Ten miniature valves share one air supply on the back of a robot hand. Design the block that they bolt to; five a year, air at 6 bar with relief at 7.

Datum is the block's own port face (x = 0) and the carrier plate (z = 0). Valves are 6 mm wide and 11 mm high, at 6.5 mm pitch, centred at z = 5.8. Each has an M2 thread in the middle of its face and a 1.2 mm port 3.2 mm above and below it. A common gasket lies between. All lower ports join one another. Each upper port leads to its own M3 fitting, with 5 mm hexagon, which must point away from the plate.

The plate is 2 mm thick and takes M2 screws from below. A 3 mm tie rod with nuts 6.4 mm over corners stands at x = 11.6, 21.9 mm from the middle of the row. Keep within 75 mm length and 16 mm height.

Straight drillings can make every passage, so I mill one bar of 6061, 68 x 10 x 14 mm, with no inserts or bonded layers.

A 2.5 mm gallery runs the whole length at z = 2.4, and short M3 plugs close its ends. Each lower port is a 1.2 mm hole that meets it. Each upper port meets an M3 outlet drilled from the top, 3.5 mm behind the port face. The 6.5 mm pitch leaves at least 0.7 mm between the 5 mm hexagons, even corner to corner, so the fittings stand in one row.

The valve screws pass between gallery and outlet, at z = 5.8. Their heads sink 3.5 mm into the back, which leaves 6.5 mm of metal under them. Three M2 threads from below lie between valve stations, clear of these counterbores.

The tie rod's nuts would touch the back edge, so a notch of 3.8 mm radius gives them 0.6 mm. It cuts 2.2 mm into the block and stays well away from the air passages.

CAD program (CadQuery, mm):

```python
"""Manifold. Each valve joins the common gallery to the outlet above it."""

import cadquery as cq

PITCH = {2: 0.4, 2.5: 0.45, 3: 0.5, 4: 0.7, 5: 0.8}
CLEAR = {2: 2.2, 2.5: 2.8, 3: 3.4, 4: 4.5, 5: 5.5}
PORT_THREAD = 3
BACK_PLATE_TOP = 10
TIE_RODS = [(-4.3, -33.7), (-41.3, -46), (-35.5, 25.5)]
BANK_ANGLE, BANK_AT = 30, (-9, 45)  # the block's frame: turned 30 degrees at the first tie rod, then shifted along its own x and y
MANIFOLD_W, MANIFOLD_L, MANIFOLD_H, TIE_NOTCH_R = 10, 68, 14, 3.8
VALVE_PITCH = 6.5
VALVE_Z = 5.8
STATIONS = ["exhaust", "little base", "thumb opposition", "ring base", "inlet", "thumb base", "middle base", "middle second", "index base", "index second"]
STATION_Y = {name: (k - (len(STATIONS) - 1) / 2) * VALVE_PITCH for k, name in enumerate(STATIONS)}
PORT_D = 1.2
PORT_OFFSET = 3.2
GALLERY_D = 2.5
GALLERY_X = 2.8
GALLERY_Z = 2.4
OUTLET_X = 3.5
VALVE_SCREW_SEAT, VALVE_SCREW_BORE = 6.5, 4.2
MANIFOLD_SCREWS = [(7.5, k * VALVE_PITCH) for k in (-4, -1, 2)]
SIDE_EDGE = cq.Location((*TIE_RODS[0], 0), (0, 0, 1), BANK_ANGLE)
BANK = SIDE_EDGE * cq.Location((*BANK_AT, BACK_PLATE_TOP))


def point(frame, x=0, y=0, z=0):
    return (frame * cq.Location((x, y, z))).toTuple()[0]


def turned(outline):
    """A solid of revolution about z through (radius, z) points."""
    return cq.Workplane("XZ").polyline(outline).close().revolve(360, (0, 0, 0), (0, 1, 0)).val()


def tap_drill_depth(d, depth):
    return depth + 1.6 * PITCH[d]


def drilled_hole(d, depth):
    """From z = 0 downward, with the point of a 118 degree drill."""
    return turned([(0, 0), (d / 2, 0), (d / 2, -depth), (0, -depth - 0.3 * d)])


def tapped_hole(d, depth):
    core, deep = (d - PITCH[d]) / 2, tap_drill_depth(d, depth)
    return turned([(0, 0), (d / 2, 0), (d / 2, -depth), (core, -depth), (core, -deep), (0, -deep - 0.6 * core)])


PORT_DEPTH = 5.1
MANIFOLD_THREAD_DEPTH, GALLERY_THREAD_DEPTH = 3.6, 3.8

manifold = (
    cq.Workplane("XY")
    .box(MANIFOLD_W, MANIFOLD_L, MANIFOLD_H, centered=(False, True, False))
    .cut(
        cq.Workplane("XY")
        .pushPoints([point(BANK.inverse, *TIE_RODS[2])[:2]])
        .circle(TIE_NOTCH_R)
        .extrude(MANIFOLD_H)
    )
    .cut(
        cq.Workplane("XZ", origin=(GALLERY_X, MANIFOLD_L / 2, GALLERY_Z))
        .circle(GALLERY_D / 2)
        .extrude(MANIFOLD_L)
    )
)
for side in (-1, 1):
    manifold = manifold.cut(
        cq.Workplane("XZ", origin=(GALLERY_X, side * MANIFOLD_L / 2, GALLERY_Z))
        .circle(PORT_THREAD / 2)
        .extrude(side * GALLERY_THREAD_DEPTH)
    )

port, outlet, fixing = drilled_hole(PORT_D, GALLERY_X), tapped_hole(PORT_THREAD, PORT_DEPTH), tapped_hole(2, MANIFOLD_THREAD_DEPTH)
manifold = (
    manifold
    .copyWorkplane(cq.Workplane("YZ", origin=(MANIFOLD_W, 0, VALVE_Z)))
    .pushPoints([(y, 0) for y in STATION_Y.values()])
    .cboreHole(CLEAR[2], VALVE_SCREW_BORE, MANIFOLD_W - VALVE_SCREW_SEAT)
    .copyWorkplane(cq.Workplane("ZY"))
    .pushPoints([(VALVE_Z + side * PORT_OFFSET, y) for y in STATION_Y.values() for side in (-1, 1)])
    .cutEach(lambda loc: port.moved(loc), True)
    .copyWorkplane(cq.Workplane("XY", origin=(0, 0, MANIFOLD_H)))
    .pushPoints([(OUTLET_X, y) for y in STATION_Y.values()])
    .cutEach(lambda loc: outlet.moved(loc), True)
    .copyWorkplane(cq.Workplane("YX"))
    .pushPoints([(y, x) for x, y in MANIFOLD_SCREWS])
    .cutEach(lambda loc: fixing.moved(loc), True)
)

result = manifold
```
